An information screen hangs on the front of a robot's mast. This part links the screen to the mast's two posts.

- The screen has the VESA 100 pattern: four M4 threads on a 100 mm square, in a flat back. It weighs 1.8 kg, and its glass is 364 mm high.
- The posts are aluminium tubes, 40 mm square, with centres 75 mm left and right of the screen's middle. Their front faces are 120 mm behind the screen's back.
- The screws are driven from behind, between the posts.
- People touch the glass and may lean on it: allow 200 N at its upper edge.
- Indoor use, and 60 a year. The screen must be exchangeable for another make on the same pattern.

A plain channel bridges the 120 mm: its web lies on the screen, and its two flanges run back and are welded to the middle of each post's front face. Four separate arms would each have to be held square in the jig. The channel comes square from the bending machine.

The sheet is 4 mm 5052, which bends without cracking and welds to the posts. The inner bend radius is 5 mm.

The channel is 130 mm tall, leaving 15 mm above and below the screw pattern. A push of 200 N at the upper edge of the glass, 182 mm above the middle, makes 36 N m. Across two flanges 130 mm deep that is under 2 MPa. The web works harder: about 230 N at an upper screw, 25 mm from the flange, is some 43 MPa over a 50 mm width, which 4 mm sheet bears easily.

The four holes are 4.5 mm for M4, and there is a 70 mm hole in the middle. The open back leaves room for the driver.

The part in CadQuery (millimetres):

```python
"""Screen bracket. The origin is the middle of the screen's back, y points up and z back to the posts; only FACE_Y and BRACKET_Y are places from front to back, from the posts' middle."""

import cadquery as cq

FACE_Y = -168
SCREEN_DEPTH = 28
VESA = 100
PLATE_T = 4
POST = 40
POST_X = 75


def folded(width, length, height, t):
    """Sheet of thickness t folded up into a U of the given outer sizes, bent with an inner radius of 1.25 t."""
    outer = (
        cq.Workplane("XY")
        .box(width, length, height, centered=(True, True, False))
        .edges("|Y and <Z")
        .fillet(2.25 * t)
    )
    inner = (
        cq.Workplane("XY", origin=(0, 0, t))
        .box(width - 2 * t, length, height, centered=(True, True, False))
        .edges("|Y and <Z")
        .fillet(1.25 * t)
    )
    return outer.cut(inner)


BRACKET_Y = FACE_Y + SCREEN_DEPTH

opening = cq.Workplane("XY").circle(70 / 2).extrude(PLATE_T)
screw_holes = (
    cq.Workplane("XY")
    .rarray(VESA, VESA, 2, 2)
    .circle(4.5 / 2)
    .extrude(PLATE_T)
)

bracket = (
    folded(2 * POST_X + PLATE_T, VESA + 30, -POST / 2 - BRACKET_Y, PLATE_T)
    .cut(opening)
    .cut(screw_holes)
)

result = bracket
```
